- Keeps a motor bearing in its end shield against 120 N of thrust.
- Datum: the bearing's free face, on the motor's axis.
- Bearing: 37 mm outside; the outer ring reaches in to 14.5 mm radius. The inner ring turns and must stay free.
- End shield: its face lies 0.15 mm behind the datum out to 29 mm radius, with three M3 threads on a 49 mm circle at 30°, 150° and 270°.
- Shaft through the middle: 27 mm, turning at 3,030 rpm.
- In front, the rotor turns 5 mm from the datum. Windings begin at 32.8 mm radius, 1.5 mm from it.
- Dry, closed room. 9,000 needed each year.

A flat ring does this job, and at 9,000 a year one stroke of a blanking tool makes it. DC01 sheet, 1.5 mm thick, is easy to blank; zinc keeps the cut edges from rusting.

The 34.6 mm bore overlaps the bearing's outer ring by 1.2 mm and stays 2.8 mm clear of where that ring ends, so it never touches the turning one. The outside is 57 mm: it fits within the shield's recess and leaves 2.3 mm of metal beyond the screw holes.

Because the bearing stands 0.15 mm proud, the three screws bend the ring slightly as they pull it to the shield, and the bearing is truly clamped. Each screw carries 40 N of the thrust. With low button heads of 1.65 mm, 1.85 mm remains to the rotor.

CAD program (build123d, mm):

```python
"""Bearing retainer. It clamps the outer ring of a large joint's upper bearing in the end shield."""

import math
from build123d import *

CLEAR = {2: 2.4, 2.5: 2.9, 3: 3.4, 4: 4.5, 6: 6.6, 8: 8.5}
RETAINER_BORE = 17.3
RETAINER_R = 28.5
RETAINER_T = 1.5
RETAINER_SCREW_R = 24.5
RETAINER_ANGLES = (30, 150, 270)


def polar(r, angle):
    return r * math.cos(math.radians(angle)), r * math.sin(math.radians(angle))


def circle_of(r, angles):
    return [polar(r, a) for a in angles]


with BuildPart() as part:
    with BuildSketch():
        Circle(RETAINER_R)
        Circle(RETAINER_BORE, mode=Mode.SUBTRACT)
        with Locations(*circle_of(RETAINER_SCREW_R, RETAINER_ANGLES)):
            Circle(CLEAR[3] / 2, mode=Mode.SUBTRACT)
    extrude(amount=RETAINER_T)

result = part.part
```
